A 10 L drone spray tank in HDPE needs a threaded mouth for filling by hand. The tank's wall is 3 mm thick and has an 84 mm round opening in a flat deck; take that deck as z = 0. The screw cap fits a trapezoidal thread on the mouth, 92 mm over the crests, 88.4 mm at the root, 8 mm pitch; the cap's own thread is cut with 0.4 mm of play on the diameter and along the axis. When shut, its lower edge is at z = 6 and its foam gasket presses on the mouth's rim at z = 30. A basket sieve drops in from above: its rim is 83.4 mm across and rests at z = 3, and the basket below is 70 mm wide. The joint must stay tight against pesticide when the tank tilts and when the cap is turned hard by hand. 5,000 a year.

HDPE can be welded only to its own kind, so the neck is HDPE too, and round, so that it can be spun into the tank. A flange 100 mm across and 3 mm thick lies on the deck. That gives a weld ring 8 mm wide round the 84 mm opening and stays below the cap's edge. A short spigot centres it in the opening.

Injection moulding forms the external thread in the same shot. One and a half turns of ridge, starting at z = 8, are enough for a hand-tight cap and keep the mould simple. The tube between thread root and bore is about 2 mm thick, and its rim at z = 30 is flat for the gasket, with a small chamfer outside.

Inside, a lip narrows the bore to 76 mm at the bottom. The sieve's rim rests on it at z = 3, while the 70 mm basket passes through.

CAD program (FreeCAD, mm):

```python
"""Filler neck."""

import math

import FreeCAD as App
import Part
from FreeCAD import Vector

FLANK = 30
TANK_WALL = 3
FILLER_THREAD = (92, 88.4, 8)
FILLER_BORE = 84


def turned(profile):
    """A profile of (diameter, height) revolved about z."""
    points = [Vector(d / 2, 0, z) for d, z in profile]
    face = Part.Face(Part.makePolygon(points + points[:1]))
    return face.revolve(Vector(0, 0, 0), Vector(0, 0, 1), 360)


def flank_half(thread, d):
    """Half the ridge's width at that diameter."""
    crest, root, pitch = thread
    return pitch / 4 + ((crest + root) / 2 - d) / 2 * math.tan(math.radians(FLANK))


def half_turns(thread, start, count, small, big):
    """A right-hand ridge about z between two diameters, that many half turns long, from +x at that height."""
    _, root, pitch = thread
    low, high = flank_half(thread, small), flank_half(thread, big)
    profile = Part.makePolygon([
        Vector(small / 2, 0, -low),
        Vector(big / 2, 0, -high),
        Vector(big / 2, 0, high),
        Vector(small / 2, 0, low),
        Vector(small / 2, 0, -low),
    ])
    path = Part.Wire(Part.makeHelix(pitch, count * pitch / 2, root / 2))
    ridge = path.makePipeShell([profile], True, True)
    return ridge.translated(Vector(0, 0, start))


def ridges(thread, start, count):
    return half_turns(thread, start, count, thread[1] - 0.6, thread[0])


NECK_HIGH = 30
NECK_FLANGE = 3
SIEVE_LIP = 4
FILLER_START = 8
thread = FILLER_THREAD
start = FILLER_START
count = 3
bore = FILLER_BORE
lip = SIEVE_LIP
high = NECK_HIGH

crest, d, _ = thread

neck = turned([
    (bore - 2 * lip, -TANK_WALL),
    (bore - 0.6, -TANK_WALL),
    (bore - 0.3, 0),
    (crest + 8, 0),
    (crest + 7.8, NECK_FLANGE),
    (d, NECK_FLANGE),
    (d, high - 0.4),
    (d - 0.8, high),
    (bore + 0.5, high),
    (bore, NECK_FLANGE),
    (bore - 2 * lip + 0.3, NECK_FLANGE),
])

result = neck.fuse(ridges(thread, start, count))
Part.show(result)
```
